- Closes the filling hole of a small water tank that must be airtight: the tank gives water only while a pump feeds it air.
- Hole: 12 mm across, 4.2 mm deep through a rigid plastic cover. Datum: the cover's top face.
- Inside the tank, the space below the hole is free.
- Above the cover there is 4.9 mm of height before the roof of the bay that the tank slides into.
- Pressure: a few kPa in use; 30 kPa, the pump's limit, if the outlets clog.
- The owner opens it with wet fingers at every filling.
- Tap water, at room temperature.
- One per robot, 100,000 a year.

At 30 kPa the air pushes on the plug with 0.03 × 113 mm² = 3.4 N, so it needs a catch as well as a tight fit. Silicone gives both in one piece and stays soft in water. It is moulded from liquid silicone, and the bead strips out of the mould by stretching.

The shank is 12.4 mm across and so is squeezed by 0.2 mm all round in the hole. Below the cover it swells to a bead of 12.8 mm, which starts at −4.25, just past the hole's lower edge, and holds the plug against the pressure. Its tip tapers to 11 mm to find the hole.

The plug is hollow from above, with walls of about 1.7 mm, so the shank gives way in the hole. The hollow ends at −3.8, above the bead. There the plug is a solid floor 1.6 mm thick, which must itself be squeezed from 12.8 to 12 mm, by 6%, when pushed in or pulled out; soft silicone allows that, but it takes a firmer push and pull than the thin walls do. A flange 18 mm across and 1.4 thick stops it on the cover, well under the roof. A tab on one side, reaching 15 mm from the centre, is there for wet fingers to pull. Flat on the cover it would leave no gap for a fingertip, so it slopes up from the flange and its last 4 mm run level, 2.5 mm clear of the cover. Its top is 3.9 mm up, still 1 mm under the roof.

CAD program (OpenSCAD, mm):

```openscad
// Filler plug. Airtight: the tank gives water only while the pump feeds it air.

$fn = 96;

FILLER_D = 12;

r = FILLER_D / 2;

module bar(a, b, width) {
    hull()
        for (p = [a, b])
            translate(p) circle(d = width);
}

// it slopes up from inside the flange; its end is level, 2.5 clear of the cover for a fingertip
module tab() {
    intersection() {
        rotate([90, 0, 0])
            linear_extrude(8, center = true)
                polygon([
                    [r + 2, 0.1], [r + 5, 2.5], [r + 10, 2.5],
                    [r + 10, 3.9], [r + 4, 3.9], [r + 1, 1.3]
                ]);
        linear_extrude(5)
            bar([r, 0], [r + 6, 0], 6);
    }
}

union() {
    rotate_extrude()
        polygon([
            [0, -5.4], [r - 0.5, -5.4], [r + 0.4, -4.6], [r + 0.15, -4.25],
            [r + 0.2, 0], [r + 3, 0], [r + 3, 1.4], [r - 1.4, 1.4],
            [r - 1.6, -3.8], [0, -3.8]
        ]);
    tab();
}
```
